- Dry vessel of a floating lake buoy; everything else hangs on it. 50 a year.
- Datum: its axis and its top sealing face. Angles run from the left-hand side, looking forward, 90° being aft.
- Lid, Ø288: face seal from Ø240 to Ø249.6. Six M4 screws from below on Ø268, every 60° from 0°. Two Ø3.5 pegs, 1.5 long, on the same circle at 90° and 210°.
- A float with a Ø229 bore slides on from below and pushes up under the rim.
- Inside: a Ø215 tray; the dry floor is 167.5 below datum.
- Through the floor: a Ø67.5 spigot 46 aft, with four M4 screws on Ø84; an M8 eye 53 ahead, with an Ø80 doubler welded inside; two M10 glands 66 to each side, 56 aft.
- Brackets are welded to the outer wall.
- 200 N on the eye, 63 under the floor, sideways or down.
- Fresh water, IP68.

A vessel this deep with a rolled wall would have a long seam under water, so I spin it in one piece from 2.5 mm 5052. The anneals leave it soft, and I count on soft strength.

The outside is Ø226, which leaves 1.5 mm to the float all round. The Ø221 bore leaves 3 mm round the tray. The floor runs into the wall on a 16 mm outside radius, which spins easily and stiffens the edge.

The rim turns out to Ø288 to carry the lid and stop the float. Welding the brackets will warp it, so it is spun 0.3 mm thick of its final face and faced last, leaving 2.2 mm. The pegs, at 1.5 mm, then can't reach the float. Past the bend the face is flat from about Ø232, well inside the seal.

The rim's screw holes are 4.8 mm, to allow for the lid's scatter. The eye brings 200 × 63 = 12.6 N m into the floor, which is why its hole lies in the middle of the doubler, on flat metal.

CAD program (CadQuery, mm):

```python
"""Well."""

import math
import cadquery as cq

LOBES = 6
DOME_R = 144
DOME_SCREW_R = 134
PEG_HOLE = 4.5
PEG_BEARINGS = (90, 210)
WELL_R, WELL_Z, WELL_WALL, WELL_ROUND, FLANGE_BEND = 113, -170, 2.5, 16, 5
WELL_BORE_R, FLOOR_Z = WELL_R - WELL_WALL, WELL_Z + WELL_WALL
SKIM = 0.3  # faced off the flange, for the main seal
FLANGE_T = WELL_WALL - SKIM
PENETRATOR_AT = (66, 56)
EYE_Y = -53
EYE_HOLE = 8.5
HEAD_Y = 46
HEAD_SCREW_R = 42
OPENING_D = 68
CLEAR, WIDE = {2: 2.4, 3: 3.4, 4: 4.5, 5: 5.5}, {3: 3.6, 4: 4.8}  # ISO 273 medium, and coarse for a printed or welded mate


def polar(r, bearing):
    return r * math.cos(math.radians(bearing)), r * math.sin(math.radians(bearing))


def circle_of(r, count, start=0, centre=(0, 0)):
    return [tuple(c + v for c, v in zip(centre, polar(r, start + 360 * k / count))) for k in range(count)]


DOME_SCREWS = circle_of(DOME_SCREW_R, LOBES)
DOME_PEGS = [polar(DOME_SCREW_R, bearing) for bearing in PEG_BEARINGS]
PENETRATOR_PLACES = [(side * PENETRATOR_AT[0], PENETRATOR_AT[1]) for side in (1, -1)]
HEAD_SCREWS = circle_of(HEAD_SCREW_R, 4, 45, (0, HEAD_Y))


def outline(*corners):
    """A sketch through corners (r, z) or (r, z, rounding), to be revolved."""
    points = [corner[:2] for corner in corners]
    sketch = cq.Sketch().polygon([*points, points[0]])
    for corner in corners:
        if len(corner) > 2:
            nearest = cq.selectors.NearestToPointSelector((*corner[:2], 0))
            sketch = sketch.reset().vertices(nearest).fillet(corner[2])
    return sketch.reset()


def well_inside():
    """Corners of the well's inner face as it is spun, from the middle of the floor to the rim."""
    return (0, FLOOR_Z), (WELL_BORE_R, FLOOR_Z, WELL_ROUND - WELL_WALL), (WELL_BORE_R, SKIM, FLANGE_BEND + WELL_WALL), (DOME_R, SKIM)


profile = outline(*well_inside(), (DOME_R, -FLANGE_T), (WELL_R, -FLANGE_T, FLANGE_BEND), (WELL_R, WELL_Z, WELL_ROUND), (0, WELL_Z))
part = cq.Workplane("XZ").placeSketch(profile).revolve(360, (0, 0, 0), (0, 1, 0))

# Holes of the floor
part = (
    part.copyWorkplane(cq.Workplane("XY", origin=(0, 0, FLOOR_Z)))
    .pushPoints([(0, HEAD_Y)]).hole(OPENING_D, WELL_WALL + 1)
    .pushPoints(HEAD_SCREWS).hole(CLEAR[4], WELL_WALL + 1)
    .pushPoints([(0, EYE_Y)]).hole(EYE_HOLE, WELL_WALL + 1)
    .pushPoints(PENETRATOR_PLACES).hole(10.2, WELL_WALL + 1)
)

# Holes of the flange
part = (
    part.copyWorkplane(cq.Workplane("XY", origin=(0, 0, SKIM)))
    .pushPoints(DOME_SCREWS).hole(WIDE[4], WELL_WALL + 1)
    .pushPoints(DOME_PEGS).hole(PEG_HOLE, WELL_WALL + 1)
)

# The flange is faced flat once all is welded on
result = part.cut(cq.Workplane("XY").circle(DOME_R + 1).extrude(2 * SKIM))
```
